- First gear of a planetary stage in a mower's wheel hub; it takes the motor's torque to three planets.
- Datum: the shoulder on the motor's sleeve, measured outward.
- Sleeve: 13.5 mm across with a flat 6.2 mm from the axis, 9 mm long, tapered at its end. The shoulder is 18 mm across.
- Planets: module 1, 40 teeth, 20° pressure angle, of glass-filled nylon. Their axes lie 30 mm from the sleeve's, and their teeth reach from 1 to 9 mm.
- The outer ring gear has 100 teeth; the stage has to give 5 to 1 with a fixed carrier.
- Torque: 0.6 N m steady, 1.2 N m at peak, at about 290 rpm in both directions.
- Runs in grease, sealed. Needed: 200,000 a year.

The ratio settles the teeth: 100 / 5 = 20, which at module 1 also fits the 30 mm centre distance. The root circle is then 17.5 mm and leaves 2 mm of metal over the sleeve, so the material has to be strong.

At peak the teeth carry 1.2 / 0.01 = 120 N. If one planet took it all, the root would see about 120 / (8 × 1 × 0.32) = 47 MPa, which sintered steel bears well. It also makes a hard partner for nylon teeth.

Teeth and keyed bore run straight through, so pressing and sintering gives the finished gear without cutting. It is 9 mm wide, from the shoulder to the planets' outer face. The bore is 0.03 mm under the sleeve: the press fit holds it in place, and the flat carries the torque. Each tooth is 0.075 mm thinner than nominal, as its share of the backlash.

The part in FreeCAD (millimetres):

```python
"""Sun gear. The shoulder on the motor's sleeve lies at z = 43, and z runs outward."""

import math
import FreeCAD as App
import Part
from FreeCAD import Vector

MODULE = 1
SUN_TEETH = 20
BACKLASH = 0.15
GEAR_IN = 43.5
GEAR_OUT = 52


def polar(radius, degrees):
    return radius * math.cos(math.radians(degrees)), radius * math.sin(math.radians(degrees))


def d_section(d, flat, start, end):
    """A round with one flat, which faces +y."""
    round_bar = Part.makeCylinder(d / 2, end - start, Vector(0, 0, start))
    return round_bar.common(Part.makeBox(2 * d, d + flat, end - start, Vector(-d, -d, start)))


def gear(teeth, tip, root, thicken, start, end):
    """An involute spur outline with a tooth on +x; tip and root in modules from the pitch circle."""
    pitch = MODULE * teeth / 2
    base = pitch * math.cos(math.radians(20))

    def involute(r):
        return math.sqrt(max((r / base) ** 2 - 1, 0)) - math.acos(min(base / r, 1))

    def half(r):
        return math.degrees((math.pi * MODULE / 2 + thicken) / (2 * pitch) + involute(pitch) - involute(r))

    def spot(r, way, tooth):
        return Vector(*polar(r, 360 * tooth / teeth + way * half(r)), start)

    low, high = pitch - root * MODULE, pitch + tip * MODULE
    radii, edges = [max(low, base), (max(low, base) + high) / 2, high], []
    for k in range(teeth):
        if low < base:
            edges.append(Part.LineSegment(spot(low, -1, k), spot(base, -1, k)).toShape())
        edges.append(Part.Arc(*[spot(r, -1, k) for r in radii]).toShape())
        edges.append(Part.LineSegment(spot(high, -1, k), spot(high, 1, k)).toShape())
        edges.append(Part.Arc(*[spot(r, 1, k) for r in reversed(radii)]).toShape())
        if low < base:
            edges.append(Part.LineSegment(spot(base, 1, k), spot(low, 1, k)).toShape())
        edges.append(Part.LineSegment(spot(low, 1, k), spot(low, -1, k + 1)).toShape())
    return Part.Face(Part.Wire(edges)).extrude(Vector(0, 0, end - start))


SUN_BORE, SUN_FLAT = 13.5, 6.2

sun = gear(SUN_TEETH, 1, 1.25, -BACKLASH / 2, GEAR_IN - 0.5, GEAR_OUT)
sun = sun.cut(d_section(SUN_BORE - 0.03, SUN_FLAT, GEAR_IN - 2, GEAR_OUT + 1))

result = sun
Part.show(result)
```
